The foot joins a robot's camera column to its frame and carries the lifting drive. Origin: the column's axis, on top of the frame's shelf.

1. The shelf has M8 threads at x = ±68, y = ±40.
2. The column is an aluminium tube, 100 square with 3 mm walls, and stands on the foot for good.
3. The drive hangs below on four M4 threads, on a 47.14 mm square. Its spigot, 35.9 in diameter, rises 6 mm, and the lifting screw turns inside it.
4. Two end stops with M6 studs stand at (−36, −36) and (36, 36).
5. A 5 mm cable comes up inside the column at (0, −41).
6. Hard braking tips the column with 40 N m. The drive can push with 600 N against the stops.
7. 200 a year, in a dry place inside the robot.

The column is aluminium and stays on the foot, so I make the foot of aluminium too and weld them. A flat plate, laser-cut from 8 mm 6061, is enough.

It measures 160 by 116. The depth leaves 8 mm outside the column in front and behind for the weld. The width puts the M8 screws beside the column, where a key reaches them. Braking pulls two of them with 40/0.08 = 500 N together. Each is 18 mm from the column's wall. With 36 mm of plate carrying it, the stress is 250 × 18/384 = 12 MPa.

A 36.2 mm hole centres the drive by its spigot, and the 8 mm plate swallows its 6 mm. The drive's M4 screws are countersunk from above. The end stops screw into M6 threads in the plate, and an 8 mm hole passes the cable within the column's walls.

CAD program (CadQuery, mm):

```python
"""Lift foot."""

import cadquery as cq

MAST_PORT = 36
FOOT = (160, 116, 8)
FOOT_BOLTS = (136, 80)
NEMA23 = 47.14
FOOT_CABLE = (0, -41)
CLEAR = {3: 3.4, 4: 4.5, 5: 5.5, 6: 6.6, 8: 9}


def grid(a, b):
    return [(x * a / 2, y * b / 2) for x in (-1, 1) for y in (-1, 1)]


def sunk(part, spots, size):
    """Holes for ISO 10642 screws."""
    return part.pushPoints(spots).cskHole(CLEAR[size], 2.25 * size, 90)


def make_plate(length, width, t, radius, openings=()):
    """A flat plate on Z = 0; openings are (spots, diameter)."""
    part = (
        cq.Workplane("XY")
        .box(length, width, t, centered=(True, True, False))
        .edges("|Z")
        .fillet(radius)
        .faces(">Z")
        .workplane()
    )
    for spots, d in openings:
        part = part.pushPoints(spots).hole(d)
    return part


MAST_PORTS = grid(2 * MAST_PORT, 2 * MAST_PORT)
STOP_POSTS = MAST_PORTS[::3]

part = make_plate(*FOOT, 6, [(grid(*FOOT_BOLTS), CLEAR[8]), ([(0, 0)], 36.2), ([FOOT_CABLE], 8), (STOP_POSTS, 6)])

result = sunk(part, grid(NEMA23, NEMA23), 4)
```
